This housing closes one half of a robot's elbow and carries its worm stage.

Datum: joint axis z, arm's mid plane z 0, x away from the shoulder.

- Arm plate: inner face z −54, 7.9 mm thick, bore 61 mm, six M4 on 82 mm.
- Fixed gear ring 85 × 10 mm: its lower half, z 3.2 to 8.2, sits in the case; a 92 mm barrel takes the rest. M4 heads stand 4 mm below it.
- Forearm shaft 20 mm, bearing 42 × 12 mm at z −59 to −47.
- Worm wheel 65 mm across, at z −20.
- Worm 24 mm across, along x at y −40, z −20. Bearings 26 × 8 mm (outer face x 26) and 28 × 7 mm (outer face x −48). It is pressed into the former last, from the motor's side.
- Gearmotor: face x −50, M4 on a 31 mm square, pilot 28 × 2 mm.

Shaft bearing 600 N, worm thrust 60 N. Grease inside, rain outside.

Everything here hangs on two crossing axes 40 mm apart, so I mill the case in one piece from 6061-T6 and bore each axis in line.

On the joint axis a spigot 0.12 mm under 61 mm finds the arm plate. Behind it come the 42 mm bearing seat, a 67 mm chamber that clears the wheel by 1 mm all round, and the 85 mm seat for half the gear ring. That ring then centres case and barrel on each other. The seat runs 4.7 mm past the ring, which leaves room for the 4 mm screw heads.

The worm's bore is 26 mm through to the tail bearing and opens to 28 mm at the motor. The head bearing and the motor's pilot share that 28 mm bore, so motor and worm line up.

Pressing the worm home would load the tail bearing's balls. A 20 mm hole behind it lets an anvil back the inner ring, and a bought cap shuts it afterwards.

The part in OpenSCAD (millimetres):

```openscad
// Elbow case.

$fn = 180;
eps = 0.01;

ARM_Z = 62;
ARM_T = 7.94;
ARM_IN = ARM_Z - ARM_T;
ARM_HIGH = -61;
SHOULDER_PILOT = 61;
ELBOW_D = 92;

// A right-hand worm and its wheel. Lengths along the worm run from the mesh toward the motor.
WORM_MODULE = 2;
WORM_TEETH = 30;
WORM_D = 20;
WORM_TAIL = -26;  // outer face of the tail bearing
WORM_HEAD = 48;   // outer face of the head bearing
WORM_Z = -20;     // plane of the mesh in its link
WORM_CENTRES = (WORM_MODULE * WORM_TEETH + WORM_D) / 2;

ELBOW_FACE = WORM_HEAD + 2;
END_CAP_D = 20;
ELBOW_WAVE_D = 85;
ELBOW_WAVE_WIDTH = 10;
ELBOW_WAVE_Z = 13.2;

// Bearings: bore, outer diameter, width
BEARING_6004 = [20, 42, 12];
BEARING_7000 = [10, 26, 8];
BEARING_7902 = [15, 28, 7];

SLIP = 0.02;
SNUG = 0.005;
SPIGOT = 0.12;
LEAD_IN = 0.5;

SCREW = 4;
PITCH = 0.7;
MOTOR_FLANGE_T = 6;
MOTOR_BOLTS = 31;
MOTOR_REACH = 16 - MOTOR_FLANGE_T;
FAR_ELBOW_BOLTS = 82;
FAR_ELBOW_REACH = 12 + 4.2 - ARM_T;

ELBOW_CHAMBER = 67;
ELBOW_SPLIT = ELBOW_WAVE_Z - ELBOW_WAVE_WIDTH / 2;
ELBOW_LIP = ARM_Z - 3;
ELBOW_BEARING_IN = BEARING_6004[2] - ELBOW_LIP;  // the bearing's inner face

y = -WORM_CENTRES;
FILLET = 6.5;

function thread_depth(reach) = ceil(reach + 1.5 * PITCH);

// A bore down from z = 0.
module bore(d, depth) {
    translate([0, 0, -depth])
        cylinder(d = d, h = depth + eps);
}

// A fitting bore with its lead-in, down from z = 0.
module seat(d, depth) {
    bore(d, depth);
    translate([0, 0, -2 * LEAD_IN])
        cylinder(r1 = d / 2 - LEAD_IN, r2 = d / 2 + LEAD_IN + eps, h = 2 * LEAD_IN + eps);
}

// A thread at its major diameter, and the tap drill's hole below it.
module tapped(reach) {
    bore(SCREW, thread_depth(reach));
    bore(SCREW - PITCH, thread_depth(reach) + 2 * PITCH);
}

module shape() {
    side = 30;
    fillet_x = side + FILLET;
    fillet_y = -sqrt(pow(ELBOW_D / 2 + FILLET, 2) - pow(fillet_x, 2));

    circle(d = ELBOW_D);
    polygon([
        [-ELBOW_FACE, ARM_HIGH], [12, ARM_HIGH], [side, y - 15],
        [side, y + 21], [-42, 18], [-ELBOW_FACE, 0]
    ]);
    // fillet between the flat side and the round
    difference() {
        polygon([[0, 0], [side, fillet_y], [fillet_x, fillet_y]]);
        translate([fillet_x, fillet_y])
            circle(r = FILLET);
    }
}

// The seats of the worm's bearings, from the motor's face, and the motor's screws.
module worm_bore() {
    translate([0, 0, ELBOW_FACE]) {
        bore(BEARING_7000[1], ELBOW_FACE - WORM_TAIL);
        seat(BEARING_7902[1], ELBOW_FACE - WORM_HEAD + BEARING_7902[2] + 0.5);
        for (p = [-1, 1], q = [-1, 1])
            translate([p * MOTOR_BOLTS / 2, q * MOTOR_BOLTS / 2, 0])
                tapped(MOTOR_REACH);
    }
    // an anvil backs the tail bearing's inner ring through it
    translate([0, 0, WORM_TAIL])
        bore(END_CAP_D, ELBOW_D / 2 + WORM_TAIL + eps);
}

difference() {
    union() {
        translate([0, 0, -ARM_IN])
            linear_extrude(height = ARM_IN + ELBOW_SPLIT)
                shape();
        translate([0, 0, -ARM_Z])
            cylinder(d = SHOULDER_PILOT - SPIGOT, h = ARM_T + 1);
    }

    // the circular spline centres case and barrel
    translate([0, 0, ELBOW_SPLIT])
        seat(ELBOW_WAVE_D + SLIP, ELBOW_SPLIT - (ELBOW_WAVE_Z - ELBOW_WAVE_WIDTH - 4.7));
    translate([0, 0, ELBOW_SPLIT])
        bore(ELBOW_CHAMBER, ELBOW_SPLIT - ELBOW_BEARING_IN);
    translate([0, 0, ELBOW_BEARING_IN])
        seat(BEARING_6004[1] - SNUG, ELBOW_BEARING_IN + ELBOW_LIP);
    bore(36, ARM_Z + eps);

    translate([0, y, WORM_Z])
        rotate([0, -90, 0])
            worm_bore();

    for (k = [0:5])
        rotate([0, 0, 20 + 60 * k])
            translate([FAR_ELBOW_BOLTS / 2, 0, -ARM_IN])
                rotate([180, 0, 0])
                    tapped(FAR_ELBOW_REACH);
}
```
